- Guards the motor plugs and cables on the left of a robot's elbow, and carries two outlets for tools: an air union and a signal socket, each with an M14 neck and a nut 17 mm across flats.
- Positions from the elbow axis at the arm's middle plane: x forward, y left, z up.
- It can be held only at a machined seat at x 209, facing forward, from y 26 to 80 and z 94 to 122. The seat has M6 threads at y 40 and 68, z 108.
- Behind it a motor hangs from x 92 to 182. Its plugs and cables reach y 150, between z −70 and 80.
- A moulded motor cover ends at x 80.
- A 22 mm harness comes in from the right, through x 195, y 35, z 64, and moves a little with the arm.
- Outlets face left. Plugging in pushes with 100 N.
- Coolant mist; knocks from workpieces. 2,000 a year.

The cover hangs from two screws at one corner, so stiffness sets the sheet: 4 mm S235, laser-cut, folded, tumbled and powder-coated.

A front leaf at x 209 turns back into a side wall that runs to x 85, 5 mm short of the motor cover. The wall's inner face is at y 156, clear of the cables, and it spans z −72 to 84 over the plugs. The underside stays open for hands; the rear does so only with the motor cover off.

The two 14.4 mm outlet holes are 26 mm apart. Nuts of 17 mm measure 19.6 over corners, which leaves about 6 mm between them.

Pushing in a plug loads the wall up to 103 mm behind the front leaf: 100 N × 103 mm = 10.3 N m. It twists the 62 mm root of the fixing tongue: 3 × 10,300 / (62 × 4²) ≈ 31 MPa.

The harness passes about 3 mm behind the front leaf. There a 32 mm wide flap is bent forward by 55°, so the cable meets a bend and not a cut edge.

The part in OpenSCAD (millimetres):

```openscad
// Connector cover.

$fn = 96;
eps = 0.01;

CLEARANCE = 6.6;  // for M6

BLOCK_FRONT = 200;
CONNECTOR_COVER_X = BLOCK_FRONT + 9;
CONNECTOR_COVER_T = 4;
CONNECTOR_COVER_BOLTS = [for (y = [40, 68]) [y, 108]];
CONNECTOR_COVER_Y = 156;
OUTLETS = [for (x = [108, 134]) [x, 52]];  // air and signals for a tool
OUTLET_D = 14.4;

CONNECTOR_COVER = [
    [28, -72, 4],
    [CONNECTOR_COVER_Y - CONNECTOR_COVER_T, -72],
    [CONNECTOR_COVER_Y - CONNECTOR_COVER_T, 84],
    [104, 84, 10], [80, 120, 5], [28, 120, 5], [28, 84, 2],
    [42, 84], [42, 78], [36, 78], [36, 46], [42, 46], [42, 40],
    [28, 40, 2]
];

function unit(v) = v / norm(v);

// The arc at corner p; back and on are the ways to its neighbours.
function arc(p, back, on, r) =
    let (
        half = acos(back * on) / 2,
        side = sign(on.x * back.y - on.y * back.x),  // +1 if it turns left
        centre = p + unit(back + on) * r / sin(half),
        start = p + back * r / tan(half) - centre,
        turn = side * (180 - 2 * half),
        n = ceil($fn * abs(turn) / 360)
    )
    [for (i = [0:n]) let (a = turn * i / n)
        centre + [start.x * cos(a) - start.y * sin(a), start.x * sin(a) + start.y * cos(a)]];

// Corners are (u, v, radius); those without a radius stay sharp.
function rounded(corners) =
    let (n = len(corners), points = [for (c = corners) [c.x, c.y]])
    [for (k = [0:n - 1])
        let (
            p = points[k],
            back = unit(points[(k + n - 1) % n] - p),
            on = unit(points[(k + 1) % n] - p)
        )
        each len(corners[k]) > 2 ? arc(p, back, on, corners[k][2]) : [p]];

module tab(width, length, r = 3) {
    polygon(rounded([[0, 0], [width, 0], [width, length, r], [0, length, r]]));
}

function fold_centre(angle, t) = angle > 0 ? 2 * t : -t;

// One side of a bend's section, running a little into the leaves at both ends.
function bend_side(r, angle, t) =
    let (
        c = fold_centre(angle, t),
        s = sign(angle),
        a1 = abs(angle),
        n = ceil($fn * a1 / 360)
    )
    [
        [-eps, c - s * r],
        for (i = [0:n]) let (a = a1 * i / n) [r * sin(a), c - s * r * cos(a)],
        [r * sin(a1) + eps * cos(a1), c - s * r * cos(a1) + s * eps * sin(a1)]
    ];

// A bend along x and the leaf folded from it, y outward; the inner radius is one thickness.
module fold_up(width, angle, t) {
    outer = bend_side(2 * t, angle, t);
    inner = bend_side(t, angle, t);
    rotate([90, 0, 90])
        linear_extrude(width)
            polygon(concat(outer, [for (i = [len(inner) - 1:-1:0]) inner[i]]));

    c = fold_centre(angle, t);
    translate([0, 0, c])
        rotate([angle, 0, 0])
            translate([0, 0, -c])
                linear_extrude(t)
                    children();
}

module connector_cover() {
    linear_extrude(CONNECTOR_COVER_T)
        difference() {
            polygon(rounded(CONNECTOR_COVER));
            for (p = CONNECTOR_COVER_BOLTS)
                translate(p) circle(d = CLEARANCE);
        }

    translate([36, 46, 0])
        rotate(90)
            fold_up(32, 55, CONNECTOR_COVER_T)
                tab(32, 48, 6);

    translate([CONNECTOR_COVER_Y - CONNECTOR_COVER_T, 84, 0])
        rotate(-90)
            fold_up(156, -90, CONNECTOR_COVER_T)
                difference() {
                    tab(156, 120, 4);
                    for (p = OUTLETS)
                        translate([84 - p[1], CONNECTOR_COVER_X - CONNECTOR_COVER_T - p[0]])
                            circle(d = OUTLET_D);
                }
}

translate([CONNECTOR_COVER_X, 0, 0])
    rotate([90, 0, 90])
        connector_cover();
```
